- Joins the parts of one vacuum circuit on a glass lifter: pump line, cup line, reserve tank and pressure switch.
- Mounted on an upright steel plate with two M5 screws, 80 mm apart on a level line. Datum: midway between them, on the plate.
- The pump's check valve and the cups' release valve both have G1/4 threads, 8 mm long, and lie along the plate at opposite ends.
- The release valve's coil block reaches 14 mm from its port's axis toward the plate.
- The switch and the tank's hose fitting have G1/8 threads and face away from the plate. The switch's round body is 26 mm across, and the microswitch on its outer end 48 x 18 mm.
- A second unit sits 80 mm above.
- Vacuum down to 75 kPa below the air outside; damp air, vibration.
- 120 a year.

Four parts have to share one volume with few joints that can leak, so I drill a single block. It is sawn from aluminium flat bar, which needs no coat against damp air.

One 11.8 mm passage runs from end to end and is tapped G1/4, 12 mm deep, at both. Its axis is 16 mm off the plate, half of the 32 mm thickness, so the valve's coils clear the plate by 2 mm. Two G1/8 ports drop into it from the front, 44 mm apart, which leaves room for the switch beside the hose fitting, whichever way its 48 mm end points.

The two screws pass beside the passage, not through it. The passage is set 5 mm to one side of the block's middle and the screws 13 mm to the other, with over 8 mm of metal between thread and screw hole. That makes the block 100 x 40 mm, so the unit above has room.

The model, in OpenSCAD:

```openscad
/*
Manifold. Its back lies on the plate, z = 0, with x level and y up; the origin is the block's middle, 13 above the datum between the screws.

Check valve in the end at -x, release valve at +x; switch (-x) and tank hose (+x) in the front, which faces away from the plate.
*/

$fn = 96;

CLEAR_5 = 5.5;  // ISO 273
G14 = 13.157;
G14_CORE = 11.8;
G18 = 9.728;
MANIFOLD = [100, 40, 32];
MANIFOLD_BORE = 5;
MANIFOLD_PORTS = [-22, 22];
MANIFOLD_HOLES = [[-40, -13], [40, -13]];

long = MANIFOLD[0];
high = MANIFOLD[2];
thread = 12;
eps = 0.01;

module bore() {
    translate([0, MANIFOLD_BORE, high / 2])
        rotate([0, 90, 0]) {
            cylinder(d = G14_CORE, h = long + 2 * eps, center = true);
            for (end = [0, 1])
                mirror([0, 0, end])
                    translate([0, 0, long / 2 - thread])
                        cylinder(d = G14, h = thread + eps);
        }
}

difference() {
    translate([0, 0, high / 2])
        cube(MANIFOLD, center = true);
    bore();
    for (x = MANIFOLD_PORTS)
        translate([x, MANIFOLD_BORE, high / 2])
            cylinder(d = G18, h = high / 2 + eps);
    for (p = MANIFOLD_HOLES)
        translate([p[0], p[1], -eps])
            cylinder(d = CLEAR_5, h = high + 2 * eps);
}
```
